Fill the upper opening in the frame of a wardrobe's left door, with a traditional look outside and a flat face towards the clothes.

Measured from the opening's lower corner on the hinge side:
- The opening is 360 mm wide. Its upper edge is at 640.5 mm, level to x 14, rises 45 mm by x 224 in two arcs of about 328 and 185 mm radius, and is then level.
- The frame is 18 mm thick. All round the opening it has a groove in mid-thickness, 6 mm wide and 12 deep.
- The panel must not stand out beyond the frame's front.
- Solid wood here may swell 0.9 % across the grain, and must neither push the frame apart nor show a gap when it shrinks.
- No load but its own weight. 2,000 a year.

Swelling decides the fit. The panel is edge-glued pine with upright grain, 379 mm wide, in 384 mm between the groove bottoms. It grows 379 × 0.009 = 3.4 mm, so 5 mm of room is enough. It gets no glue. When it shrinks, its edges still sit deep in the grooves, 9.5 mm each side to begin with.

The lower edge stands on the groove's bottom, and 2.5 mm stays free above the arch.

The edge is 5.5 mm thick, for easy sliding in the 6 mm groove. For the look, a field 11 mm thick starts 24 mm inside the opening, follows the arch and has a 5 mm bevel. Its face ends 0.75 mm behind the frame's front. All the shaping is on the outside, so the back stays flat and the router works from one face.

The part in CadQuery (millimetres):

```python
"""Left upper panel."""

import cadquery as cq

WIDTH = 1040
T = 16  # edge-glued pine boards
TRIM_T = 18  # crowns and plinths
RISE = 45  # of the arches in crown and doors
INNER = WIDTH / 2 - TRIM_T - T  # centre line to a side's inner face
OVERLAY = 7.5
DOOR_GAP = 3
DOOR_W = INNER + OVERLAY - DOOR_GAP / 2
DOOR_H = 1524
DOOR_ARCH = (80, 290, 0.64)
FRAME = 66
MIDDLE = (DOOR_H + RISE) / 2  # middle rail and handle
GROOVE_D = 12
PANEL_T, PANEL_EDGE_T = 11, 5.5
PANEL_ROOM = 2.5  # in the groove, each side, for the wood to move
MARGIN, FIELD_R, FIELD_BEVEL = 24, 8, 5  # round the raised field
OPENING_W = DOOR_W - 2 * FRAME
UPPER_H = DOOR_H - MIDDLE - 1.5 * FRAME


def under(edge_z, z):
    """The outline from z up to the arch of a top rail, which starts level at edge_z."""
    foot, head, hollow = DOOR_ARCH
    foot, head = foot - DOOR_W / 2, head - DOOR_W / 2
    return (
        cq.Workplane("XZ")
        .moveTo(-OPENING_W / 2, edge_z)
        .lineTo(foot, edge_z)
        .tangentArcPoint((foot + hollow * (head - foot), edge_z + hollow * RISE), relative=False)
        .tangentArcPoint((head, edge_z + RISE), relative=False)
        .lineTo(OPENING_W / 2, edge_z + RISE)
        .lineTo(OPENING_W / 2, z)
        .lineTo(-OPENING_W / 2, z)
        .close()
    )


def field(edge_z):
    """The raised field in an opening whose upper edge starts at edge_z."""
    return (
        under(edge_z, 0)
        .offset2D(-MARGIN, "intersection")
        .extrude(PANEL_T)
        .edges("|Y")
        .edges("<X or >X")
        .fillet(FIELD_R)
        .faces("<Y")
        .edges()
        .chamfer(FIELD_BEVEL)
    )


def door_panel(edge_z):
    """Edge-glued boards. Origin: on the back face, at the middle of the opening's lower edge."""
    return (
        under(edge_z, -PANEL_ROOM)
        .offset2D(GROOVE_D - PANEL_ROOM, "intersection")
        .extrude(PANEL_EDGE_T)
        .union(field(edge_z))
    )


result = door_panel(UPPER_H)
```
